- One sheet of a rotor core in a two-phase stepper motor with 200 full steps a turn. Cores are 10 mm thick; six of them share 10 N m.
- It turns in a 53 mm honed bore whose teeth are 1.3 mm wide. The finished air gap is 0.08 mm.
- Shaft: 17 mm seat with one straight keyway, 4 mm wide, its floor 7.6 mm from the axis. The cores are bonded on.
- Each pair of cores holds a ring magnet, 49 mm outside and 17.1 mm inside. The two cores must stand half a tooth pitch apart on that same keyway.
- The sheet has to be cut from the middle of the stator's sheet, in the same press tool.
- A core must hold together before it is bonded. It is 19 of these sheets and one end sheet, a separate part. The end sheet lies against the magnet and has four 2 mm through holes at 18 mm radius, so that nothing stands out of the core there.
- 2.28 million a year.

200 steps in two phases need 50 teeth, 7.2° apart. I make them 1.3 mm wide, to match the stator's, and 1.5 mm deep. That puts their roots at 49.84 mm, just outside the magnet, so no gap between teeth reaches over it.

The sheet shares the stator's strip, so it is 0.5 mm M400-50A from a progressive die. The core is ground to 52.84 mm on the shaft, because no punched edge would hold a 0.08 mm gap.

The half-pitch offset needs no second shape. The teeth stand a quarter pitch off the key, so a core turned over lands half a pitch from its partner. The key is 3.95 mm wide and ends 0.1 mm above the keyway's floor: it sets the angle, and the adhesive in the 17.05 mm bore carries the torque. Four half-sheared pegs, 2 mm across at 18 mm radius, hold the sheets together.

CAD program (build123d, mm):

```python
"""Rotor lamination."""

from math import cos, radians, sin
from build123d import *

SHEET = 0.5
BORE_D = 53
TOOTH_W = 1.3
PEG_D, PEG_H, STATOR_PEG_AT, ROTOR_PEG_AT = 2, 0.25, 40.8, 18  # half-sheared interlocks
AIR_GAP, ROTOR_TEETH, ROTOR_TOOTH_H, ROTOR_ROOT_W = 0.08, 50, 1.5, 0.7
ROTOR_RUN_OUT = 0.02  # a rotor sheet is the middle of a stator sheet, so its gaps end at the cut that parts the two
KEY_W = 4
KEY_H = 0.8
BOND = 0.05
ROTOR_D = BORE_D - 2 * AIR_GAP
CORE_SEAT_D = 17
BASE = (Align.CENTER, Align.CENTER, Align.MIN)


def polar(r, angle):
    return r * cos(radians(angle)), r * sin(radians(angle))


def turned(point, angle):
    x, y, *rest = point
    c, s = polar(1, angle)
    return (x * c - y * s, x * s + y * c, *rest)


def around(points, count):
    return [turned(p, 360 * k / count) for k in range(count) for p in points]


STATOR_PEGS, ROTOR_PEGS = (around([polar(r, 45)], 4) for r in (STATOR_PEG_AT, ROTOR_PEG_AT))


def gap_corners(radius, pitch, depth, root_w, run_out):
    """The gap between two teeth, on +x; a positive depth goes outward. It runs out past the tips."""
    mouth, past = radius * radians(pitch) - TOOTH_W, run_out / abs(depth)
    flare = (mouth - root_w) / 2 * past
    return [(radius - past * depth, -mouth / 2 - flare), (radius + depth, -root_w / 2), (radius + depth, root_w / 2), (radius - past * depth, mouth / 2 + flare)]


def rotor_gaps():
    """The teeth stand a quarter pitch off the key, so a core that is turned over is half a pitch off its partner."""
    pitch = 360 / ROTOR_TEETH
    gap = gap_corners(ROTOR_D / 2, pitch, -ROTOR_TOOTH_H, ROTOR_ROOT_W, ROTOR_RUN_OUT)
    return [[turned(p, (k + 0.25) * pitch) for p in reversed(gap)] for k in range(ROTOR_TEETH)]


def rotor_sketch():
    with BuildSketch() as sketch:
        Circle(ROTOR_D / 2)
        add([Face(Wire.make_polygon(gap)) for gap in rotor_gaps()], mode=Mode.SUBTRACT)
        Circle((CORE_SEAT_D + BOND) / 2, mode=Mode.SUBTRACT)
        with Locations((CORE_SEAT_D / 2, 0)):
            RectangleRounded(2 * KEY_H, KEY_W - BOND, 0.25)
    return sketch.sketch


sketch = rotor_sketch()
pegs = ROTOR_PEGS
end = False

with BuildPart() as sheet:
    extrude(sketch, amount=SHEET)
    with Locations(*pegs):
        Cylinder(PEG_D / 2, SHEET if end else PEG_H, align=BASE, mode=Mode.SUBTRACT)
    if not end:
        with Locations(*[(x, y, SHEET) for x, y in pegs]):
            Cylinder(PEG_D / 2, PEG_H, align=BASE)

result = sheet.part
```
